- Holds the outer rings of two ball bearings, 60 × 85 × 13, side by side in the rear end of a robot's forearm.
- Datum: the forearm's rear face, with which the rear ring is flush.
- The forearm is aluminium. Its seat is Ø84.98 with a shoulder at the bottom, and the face is free out to Ø140.
- A hub of Ø67 turns through the middle.
- A gear wheel turns 31 mm or more behind the part's place. It has six Ø8 holes on Ø96, the only way for a tool once the shaft is in.
- The housing that closes over it is Ø130 inside.
- The forearm may run 40 K warmer than at assembly. Axial loads are small.
- It runs in gear grease.
- 2,000 a year.

The rings sit in aluminium with a press of only 0.02 mm. At 40 K warmer the bore outgrows them by 85 × 11 × 10⁻⁶ × 40 = 0.037 mm, and the press is gone. So a plate has to clamp them against the shoulder.

The plate is a ring with a low lip, laser-cut from 4.76 mm C45 and blackened. A flat one would not surely clamp: each bearing may be up to 0.15 mm narrower than 13 mm, so the rear ring can lie 0.3 mm below the face on which the plate would rest. So the plate is turned back by 0.5 mm outside Ø84, and the lip that is left enters the seat and presses on the ring. Before the screws are tightened, 0.2 to 0.5 mm stay open between plate and face. In the seat the lip has 0.49 mm of room all round, and the screw holes let it shift by 0.25 mm. The screws are set with thread locker and tightened to only 0.8 Nm, about 1 kN each. That bends the plate by about 0.09 mm at the screws, and 40 K takes back only 26 × 11 × 10⁻⁶ × 40 = 0.011 mm of it. The bore of Ø78 leaves the lip 3 mm wide on the bearing's outer ring and clears the turning hub by 5.5 mm. Six M4 screws sit on Ø96, in line with the holes in the wheel, so a hex key reaches each of them with the shaft in place. Their heads, Ø7, also pass those Ø8 holes. On this circle the threads stay 3.5 mm outside the bearing's seat. The outside is Ø110, which leaves 3.5 mm beyond the heads and 10 mm to the housing. The lip is turned and the screw holes are drilled after cutting.

CAD program (CadQuery, mm):

```python
"""Bearing retainer."""

import cadquery as cq

CLEARANCE = 4.5  # M4

RETAINER_D, RETAINER_BORE, RETAINER_T = 110, 78, 4.76  # it clamps the outer rings of the two bearings
LIP_D, LIP_H = 84, 0.5  # it enters the seat, as narrow bearings lie up to 0.3 below the forearm's face

lip = cq.Workplane("XY").circle(LIP_D / 2).circle(RETAINER_BORE / 2).extrude(RETAINER_T)

retainer = (
    cq.Workplane("XY")
    .workplane(offset=LIP_H)  # clear of the forearm's face
    .circle(RETAINER_D / 2)
    .circle(RETAINER_BORE / 2)
    .extrude(RETAINER_T - LIP_H)
    .union(lip)
    .faces(">Z")
    .workplane(origin=(0, 0, RETAINER_T))
    .polarArray(96 / 2, 30, 360, 6)
    .hole(CLEARANCE)
)

result = retainer
```
